Your part is the inner long wall of a coolant tank, the wall that carries the immersion heater.

It stands between two end plates 470 mm apart, and reaches from the underside of the floor to the underside of the lid, 430 mm higher. Datum: the middle of its lower edge. Two baffles, each 4 mm thick, meet it 62 mm to either side.

The heater's ring, 180 outside and 128 bore, sits on the outer face, centred 138 mm forward and 102 up. The heater's elements, 124 mm across, pass through. A gas boss with a spigot 19 across and 4 long sits 170 mm rearward and 400 up.

The tank holds perfluoropolyether at −20 to +80 °C under 0.9 bar of nitrogen, and the fluid adds 0.05 bar at the bottom. 40 a year, and it must not leak.

Fluid, cold and leak-tight seams point to 304 stainless, TIG welded all round and passivated with the tank. The wall is one flat laser-cut plate, 470 × 430 × 5, with two holes and no bends.

The widest bay lies between a baffle and an end plate: 235 − 64 = 171 mm. Taken as a strip fixed at both edges, it sees 0.095 × 171² / (2 × 5²) = 56 MPa, against a yield of about 205 MPa.

The heater's hole is 128 mm, equal to the ring's bore, so the elements pass with 2 mm all round. Its edge stays 10 mm clear of the nearer baffle, which leaves room for that weld. The ring, welded on outside, stiffens the plate where the hole weakens it.

The gas boss gets a 19.2 mm hole. The 0.2 mm of play lets its spigot drop in and locate the boss for welding.

The model, in CadQuery:

```python
"""Tank side. The inner wall, which carries the heater.

It lies flat here: x runs forward, y up the wall, and z = 0 is its outer face.
"""

import cadquery as cq

G_1_4 = (13.16, 1.337)  # as (d, pitch)
WELD_PLAY = 0.2
TUBE = 32
HALF = TUBE / 2
SHELF_Z = 1124
TANK_X = -60
TANK_L = 480
TANK_H = 430
TANK_END_T = 5
TANK_FOOT_T = 5
TANK_PAD_T = 15
TANK_Z = SHELF_Z + HALF + TANK_PAD_T + TANK_FOOT_T
BOSS_WALL = 5
BOSS_STEP = 2
HEATER = (78, 1262)
HEATER_BORE = 128
TANK_GAS = (-230, 1560)  # as (x, z)


def holes(sketch, d, spots, middle=(0, 0)):
    """Round holes in a sketch whose origin lies at middle."""
    points = [(u - middle[0], v - middle[1]) for u, v in spots]
    return sketch.push(points).circle(d / 2, mode="s").reset()


def spigot(size):
    """The diameter by which a boss for that tube or thread sits in the tank's wall."""
    d, _ = size
    return round(d) + 2 * (BOSS_WALL - BOSS_STEP)


middle = (TANK_X, TANK_Z)
profile = cq.Sketch().push([(0, TANK_H / 2)]).rect(TANK_L - 2 * TANK_END_T, TANK_H).reset()
profile = holes(profile, HEATER_BORE, [HEATER], middle)
profile = holes(profile, spigot(G_1_4) + WELD_PLAY, [TANK_GAS], middle)
side = cq.Workplane("XY").placeSketch(profile).extrude(TANK_END_T)

result = side
```
